This fitting joins a drone's fixed side arm to its frame. The arm also carries a landing leg.

Distances run outward along the arm's axis from the frame's hub point.

- Frame: two flat plates, 28 mm apart, with tongues 16 mm wide. M4 screws from above and below at 51 and 66; they reach 6.5 mm in. The upper screw at 51 is a parachute eye bolt that may pull 770 N.
- Arm: carbon tube, 30 mm outside and 28 inside, starting at 77, bonded, with a 4 mm cross rivet at 104, parallel to the plates.
- Wiring: a 10.2 x 5.2 mm plug must pass through. A push-in bush for a 13 mm hole guards the inner end.

Hard landing: 155 N upward at 201, and up to 34 N m of twist about the arm. Nothing may lie inboard of 42; the shell leaves 34 mm diameter. Outdoors. 600 a year.

One end is flat for the plates and the other round for the tube, so a blank is turned from 6061-T6 and its inner part milled to 16 x 28 mm. It is anodised afterwards.

The block runs from 44 to 74. A 13 mm bore passes the plug and seats the bush. It leaves 7.5 mm of metal above and below, so the screws' 6.5 mm stop short of the wires. At the eye bolt, 770 N on that thread is about 20 MPa in shear.

A 32 mm collar from 74 to 77 stops the tube. Beyond it a 27.8 mm spigot, 36 mm long, leaves 0.1 mm of glue all round. It is bored to 25 mm to save weight. The landing bends it with 155 N x 124 mm, or 19 N m, which gives 26 MPa at its root, the highest bending stress in the piece. The 34 N m twist adds about 23 MPa of shear there. It is harder on the block, where the bore leaves only 1.5 mm at each side: about 40 MPa, still modest for this alloy. The cross hole at 104 takes the rivet, which also sets the tube's angle.

The part in build123d (millimetres):

```python
"""Middle root."""

import math
from build123d import *

ARM_D = 30
TUBE_WALL = 1
DRAFT = 0.7
GLUE = 0.2
FRAME_GAP = 28
ROOT_W = 16
BUSH_SEAT = 13
SPIGOT_D, SPIGOT_BORE, SPIGOT_L = ARM_D - 2 * TUBE_WALL - GLUE, 25, 36
STUB_BACK, STUB_SCREWS, STUB_COLLAR, STUB_END, STUB_D, STUB_KEY = 44, (51, 66), 74, 77, 32, 104  # middle arms, from the hub
RIVET_D = 4


def tan(degrees):
    return math.tan(math.radians(degrees))


def outline(plane, *points, r=0):
    with BuildSketch(plane) as sketch:
        Polygon(*points, align=None)
        if r:
            fillet(sketch.vertices(), r)
    return sketch.sketch


def long_section(*points):
    """(x, radius) points, to revolve about x."""
    return outline(Plane.XY, *points)


def peg(d, length, plane, draft=DRAFT):
    """A round boss or core pin that narrows along the plane's normal."""
    return Solid.make_cone(d / 2, d / 2 - length * tan(draft), length, plane) if draft else Solid.make_cylinder(d / 2, length, plane)


def up(x, y, z):
    return Plane((x, y, z), z_dir=(0, 0, 1))


def aft(x, y, z):
    return Plane((x, y, z), z_dir=(0, 1, 0))


def stub_profile():
    end = STUB_END + SPIGOT_L
    return [(STUB_BACK, BUSH_SEAT / 2), (STUB_BACK, STUB_D / 2), (STUB_END, STUB_D / 2), (STUB_END, SPIGOT_D / 2), (end - 0.5, SPIGOT_D / 2), (end, SPIGOT_D / 2 - 0.5),
            (end, SPIGOT_BORE / 2), (STUB_END + 1, SPIGOT_BORE / 2), (STUB_END + 1, BUSH_SEAT / 2)]


with BuildPart() as root:
    revolve(long_section(*stub_profile()), Axis.X)
    with BuildSketch(Plane.YZ.offset(STUB_BACK)):
        Rectangle(2 * STUB_D, 2 * STUB_D)
        Rectangle(ROOT_W, FRAME_GAP, mode=Mode.SUBTRACT)
    extrude(amount=STUB_COLLAR - STUB_BACK, mode=Mode.SUBTRACT)
    add([peg(4, FRAME_GAP, up(x, 0, -FRAME_GAP / 2), 0) for x in STUB_SCREWS], mode=Mode.SUBTRACT)  # M4
    add(peg(RIVET_D + 0.1, ARM_D, aft(STUB_KEY, -ARM_D / 2, 0), 0), mode=Mode.SUBTRACT)  # one rivet clocks root and tube

result = root.part
```
